- Foot of a palletizing robot's base; it passes all loads into a concrete floor.
- Datum: the robot's turning axis.
- A steel drum, 920 mm outside and 904 inside, stands on it, with six 8 mm ribs inside at 0°, 60° and so on. The ribs' feet reach in to a radius of 392 mm.
- Eight M16 floor anchors on a 790 mm circle, the first at 22.5°. They are set from above, through ports over these places.
- Overturning moment 11 kN·m, in any direction: 6.5 kN·m at rest with the arm stretched out, the rest from braking a full-speed turn with the arm at the top. Turning torque up to 4 kN·m.
- It must stay within a 1,200 mm circle.
- Indoors, dusty.
- 120 a year.

The anchors lie inside the drum, so the foot has to reach inwards, and a flat ring does that. At 11 kN·m the worst anchor pulls 4 × 11,000 / (8 × 0.79) = 7.0 kN, 57 mm inside the drum's wall. That is 397 N·m. If only 100 mm of the ring's length resists it, 15 mm plate sees 106 MPa, well within S235.

The outside is 936 mm, which leaves 8 mm beyond the drum for a weld bead. The bore is 720 mm, so 25 mm of plate remains inside each anchor hole, and the middle of the base stays open.

The anchor holes are 20 mm, to give an M16 anchor 2 mm all round for drilling errors in concrete. They keep clear of the ribs, the nearest being 7.5° away. I laser-cut the ring from plate, drill the holes and break the upper outer edge by 0.4 mm, where hands and boots meet it.

The model, in CadQuery:

```python
"""Floor ring."""

import math
import cadquery as cq


def sin(angle):
    return math.sin(math.radians(angle))


def cos(angle):
    return math.cos(math.radians(angle))


def polar(radius, angle, centre=(0, 0)):
    return centre[0] + radius * cos(angle), centre[1] + radius * sin(angle)


def bolt_circle(count, d, start=0, centre=(0, 0)):
    return [polar(d / 2, start + k * 360 / count, centre) for k in range(count)]


RIM_BREAK = 0.4  # chamfer on the cut edges that a hand meets
FLOOR_D, FLOOR_BORE, FLOOR_T = 936, 720, 15
FLOOR_PCD, FLOOR_HOLE_D = 790, 20  # for M16 floor anchors
FLOOR_HOLES = bolt_circle(8, FLOOR_PCD, 22.5)

ring = (
    cq.Workplane("XY")
    .circle(FLOOR_D / 2)
    .extrude(FLOOR_T)
    .faces(">Z")
    .edges()
    .chamfer(RIM_BREAK)
    .cut(cq.Workplane("XY").circle(FLOOR_BORE / 2).extrude(FLOOR_T))
    .cut(cq.Workplane("XY").pushPoints(FLOOR_HOLES).circle(FLOOR_HOLE_D / 2).extrude(FLOOR_T))
)

result = ring
```
